- Sacrificial end stop for the shoulder axis of a robot arm. A lug on the arm strikes it only if the control fails.
- It sits on the end face of a steel block, in a reamed hole 6 mm across and 6 mm deep, square to that face. The hole's mouth is the datum.
- The lug must make contact 24 mm from the block's face, 75.5 mm from the shoulder axis.
- The drive can push with 550 N m, which is 7.3 kN here. That must leave no mark.
- A runaway brings 123 J, and the drive may push on during the crush. All of this must be absorbed once, within 10 mm and below 40 kN.
- Free room: 18 mm across, round the hole's axis.
- Must stay in place in any position of the arm, and be replaceable.
- Two per arm, 600 a year.

This piece must stay elastic at 7.3 kN and then crush steadily. Rubber can't do it: even if it filled the room, it would see 29 MPa. Hard steel would barely give, and the force would shoot up. Soft aluminium, 1050-H14, yields near 105 MPa and flows without cracking.

At 14 mm across, the section is 154 mm², so it yields at 16 kN, about twice the drive's push. Taking 123 J at an average of some 20 kN needs 6 mm of crush, a quarter of the 24 mm length. I estimate a peak of about 26 kN. If the drive pushes on, its 7.3 kN adds 58 J over 8 mm of crush. The slug then takes 181 J at an average of some 23 kN, with a peak of about 31 kN, still within both limits. This is to be confirmed by a drop test with 181 J. The 14 mm also leaves 2 mm all round for it to swell; at 6 mm of crush it needs a little over one, and at 8 mm about 1.6 if it swells evenly. Its middle will bulge most, so the drop test must also show that it stays within the 18 mm.

The slug is turned from bar in one piece with a spigot 5 mm long and 6.04 mm across. The 0.04 mm of interference holds it in the reamed hole, and the shoulder carries the blow to the block's face.

CAD program (FreeCAD, mm):

```python
"""J2 buffer."""

import FreeCAD as App
import Part
from FreeCAD import Vector

GRIP = 0.08
LEAD_IN = 0.5

J2_BUFFER = (14, 24)
J2_BUFFER_SPIGOT = (6, 5)

body = Part.makeCylinder(J2_BUFFER[0] / 2, J2_BUFFER[1])
spigot = Part.makeCylinder(
    (J2_BUFFER_SPIGOT[0] + GRIP / 2) / 2,
    J2_BUFFER_SPIGOT[1],
    Vector(0, 0, -J2_BUFFER_SPIGOT[1]),
)
piece = body.fuse(spigot).removeSplitter()

# Lead-in on the rims of both ends
rims = [
    e for e in piece.Edges
    if abs(e.CenterOfMass.z + J2_BUFFER_SPIGOT[1]) < 1e-4
    or abs(e.CenterOfMass.z - J2_BUFFER[1]) < 1e-4
]
piece = piece.makeChamfer(LEAD_IN, rims)

result = piece
Part.show(result)
```
